- Passes the pull of a pneumatic cylinder to the sliding carriage of a tray gripper.
- Datum: the carriage's top face. The piston rod runs level, 75 mm above it, and ends in an M16 x 1.5 thread, 32 mm long.
- Under that face lie the carriage and the jaw's folded edge, 20 mm together. Both have two 9 mm holes, 34 mm apart, across the rod's line. Screws come from below.
- The gripper's deck is 120 mm above the datum.
- The cylinder's front comes within 57 mm of the holes' line at full stroke.
- Force: 820 N pull or 980 N push, at each of several strokes a minute.
- 400 a year.

The force arrives 75 mm above the screws, so the block mainly resists tipping. I saw it from 6061-T6 flat bar, 40 x 60 mm, to a length of 100. Drilling and tapping in a jig, tumbling and anodising finish it; no face needs milling.

The 40 mm side lies along the rod. It gives a foot on which 980 N x 75 mm = 74 N m tips about an edge 20 mm from the screws. That adds 1.8 kN to each M8, well below its preload. Their threads go 15 mm deep into the aluminium.

The rod's M16 x 1.5 thread runs right through, so all 32 mm of the rod's thread can engage and the rod can be set in or out. Above it 17 mm of metal remain, and 20 mm of air below the deck. At full stroke the block's face still clears the cylinder by 37 mm.

CAD program (build123d, mm):

```python
"""Driver block."""

import math
from collections import namedtuple
from build123d import *

X, Y, Z = Vector(1, 0, 0), Vector(0, 1, 0), Vector(0, 0, 1)
PITCH = {3: 0.5, 4: 0.7, 5: 0.8, 6: 1, 8: 1.25, 10: 1.5, 12: 1.75, 16: 2, 20: 2.5}
Eye = namedtuple("Eye", "u v r")  # a circle that an outline wraps round
Drilling = namedtuple("Drilling", "at out d depth tap tap_depth sink sink_depth ream", defaults=(0, 0, 0, 0, False))
Bolts = namedtuple("Bolts", "spots out size length grip")  # spots lie on the tapped face; grip is what they clamp


def facing(at, out, turn=0):
    """The place of a piece whose z points along out."""
    across = Y if abs(out.X) > 0.9 else X
    return Plane(at, x_dir=across - out * across.dot(out), z_dir=out).location * Rot(0, 0, turn)


def threaded(spots, out, size, depth, through=False, fine=0):
    pitch = fine or PITCH[size]
    tap_depth = depth + (3 if through else 2) * pitch
    return [Drilling(p, out, round(size - pitch + 0.01, 1), tap_depth + 2 * pitch, size, tap_depth) for p in spots]


def tapped(bolts, through=0):
    """The tapped holes of a set of bolts: blind, or through a wall that thick."""
    return threaded(bolts.spots, bolts.out, bolts.size, through or bolts.length - bolts.grip, bool(through))


NECK = 95
DECK_THICKNESS = 15
BEAM = (30, 90)
BEAM_TOP = -NECK - DECK_THICKNESS
BEAM_MIDDLE, BEAM_BOTTOM = BEAM_TOP - BEAM[1] / 2, BEAM_TOP - BEAM[1]
GUIDE_STACK = 30
CARRIAGE_THICKNESS = 12
PADDLE_THICKNESS = 8
CARRIAGE_TOP = BEAM_BOTTOM - GUIDE_STACK
Ram = namedtuple("Ram", "square length bore rod stroke out reach thread pitch", defaults=(0, 0))  # out: how far it stands out as drawn
CLAMP_RAM = Ram(64, 306, 50, 20, 200, 162, 505, 16, 1.5)
DRIVER_SIZE = (40, 60, 100)  # the block that the clamp cylinder pulls
DRIVER_BOLTS = Bolts([Vector(0, y, 0) for y in (-17, 17)], -Z, 8, 35, CARRIAGE_THICKNESS + PADDLE_THICKNESS)
DRIVER_HOLES = tapped(DRIVER_BOLTS) + threaded([Vector(DRIVER_SIZE[0] / 2, 0, BEAM_MIDDLE - CARRIAGE_TOP)], X, 16, DRIVER_SIZE[0], True, CLAMP_RAM.pitch)


def outline(corners, inset=0.0):
    """A face through corners (u, v, radius) and round Eyes, listed anticlockwise."""
    points = [Vector(c[0], c[1]) for c in corners]
    radii = [(c.r if isinstance(c, Eye) else 0) - inset for c in corners]
    sides = []
    for k, a in enumerate(points):
        n = (k + 1) % len(points)
        run = points[n] - a
        way = run.normalized().rotate(Axis.Z, math.degrees(math.asin((radii[k] - radii[n]) / run.length)))
        sides.append((way, way.rotate(Axis.Z, -90)))
    turns = []
    for k, corner in enumerate(corners):
        (way0, out0), (way1, out1) = sides[k - 1], sides[k]
        if isinstance(corner, Eye):
            turns.append([points[k] + out * radii[k] for out in (out0, (way0 - way1).normalized(), out1)])
            continue
        mitre = (out0 + out1) / (1 + out0.dot(out1))
        if len(corner) < 3 or not corner[2]:
            turns.append([points[k] - mitre * inset])
            continue
        radius = math.copysign(corner[2], way0.cross(way1).Z)
        turns.append([points[k] - mitre * radius + out * (radius - inset) for out in (out0, mitre.normalized(), out1)])
    edges = []
    for turn, following in zip(turns, turns[1:] + turns[:1]):
        if len(turn) == 3:
            edges.append(Edge.make_three_point_arc(*turn))
        edges.append(Edge.make_line(turn[-1], following[0]))
    return Face(Wire(edges))


def spun(corners):
    """Corners (r, z, radius), anticlockwise, revolved about z."""
    with BuildPart() as body:
        revolve(Plane.XZ * outline(corners), Axis.Z)
    return body.part


def stepped(start, steps):
    """Corners (r, z) along diameters that each end at a z."""
    ends = [start] + [z for _, z in steps]
    return [(d / 2, z) for k, (d, _) in enumerate(steps) for z in ends[k:k + 2]]


def hole_tools(holes):
    tools = []
    for h in holes:
        steps = [(d, -z) for d, z in ((h.sink, h.sink_depth), (h.tap, h.tap_depth), (h.d, h.depth)) if d]
        point = h.d / 2 / math.tan(math.radians(59))
        tools.append(facing(h.at, h.out) * spun([(0, 0), *stepped(0, steps), (0, -h.depth - point)][::-1]))
    return tools


with BuildPart() as block:
    Box(*DRIVER_SIZE, align=(Align.CENTER, Align.CENTER, Align.MIN))
    add(hole_tools(DRIVER_HOLES), mode=Mode.SUBTRACT)

result = block.part
```
